We need a fixed mark against which a drill's depth scale is read.

The scale is on a ring, 60 mm across, that turns on the feed shaft. The ring starts 4.3 mm out from the flat side of the cast head, and its ticks are 4.6 mm apart. The mark is fixed to that side by one grooved pin, 2 mm thick with a 3.8 mm head. The pin's hole is level with the shaft's axis and 44.75 mm in front of it. Between the two, a round boss rises from the head; its root fillet ends about 31 mm from the axis.

It carries no load, but gets wiped, oiled and knocked by chips. The operator reads it from the front right. 5,000 a year, one per machine.

A flat arrow on the head's side is enough, since nothing loads it. I blank it from 0.8 mm DC01, with outline and hole made in one stroke, which suits 5,000 a year. Zinc plating keeps rust off the cut edges.

The tip sets the size. It reaches 13.2 mm from the pin, so it ends 31.6 mm from the shaft's axis. That is just clear of the boss's fillet, so the arrow lies flat, and 1.6 mm outside the ring, so the ring does not hide it from the side. The tip has a 0.5 mm radius: narrow against ticks 4.6 mm apart, but not sharp to a wiping hand.

The hole is 2.2 mm, which the 2 mm pin passes freely and its 3.8 mm head covers. Behind the tip the body is 16 mm square, with 1 mm radii at its corners.

The model, in OpenSCAD:

```openscad
// Pointer.

$fn = 96;

COLUMN_D = 60;
THROAT = 127;
SPINDLE_Y = -(THROAT + COLUMN_D / 2);
MODULE = 1.5;
POINTER_Y = -167;
POINTER_T = 0.8;
POINTER_HALF = 8;
RIVET_HOLE_D = 2.2;
QUILL_D = 47;
PINION_TEETH = 17;
PINION_R = PINION_TEETH * MODULE / 2;
FEED_Y = SPINDLE_Y + QUILL_D / 2 - MODULE + PINION_R;
RING_D = 60;
SHEET_CORNER = 1;
TIP_R = 0.5;
eps = 0.01;

module pointer_outline() {
    half = POINTER_HALF;
    tip = FEED_Y - RING_D / 2 - POINTER_Y - 1.5;
    slope = atan2(half, tip - half); // of the edges that run to the tip

    hull() {
        for (side = [-1, 1]) {
            translate([-half + SHEET_CORNER, side * (half - SHEET_CORNER)])
                circle(SHEET_CORNER);
            translate([half - SHEET_CORNER * tan(slope / 2), side * (half - SHEET_CORNER)])
                circle(SHEET_CORNER);
        }
        translate([tip - TIP_R / sin(slope), 0])
            circle(TIP_R);
    }
}

module pointer() {
    difference() {
        linear_extrude(POINTER_T)
            pointer_outline();
        translate([0, 0, -eps])
            cylinder(d = RIVET_HOLE_D, h = POINTER_T + 2 * eps);
    }
}

pointer();
```
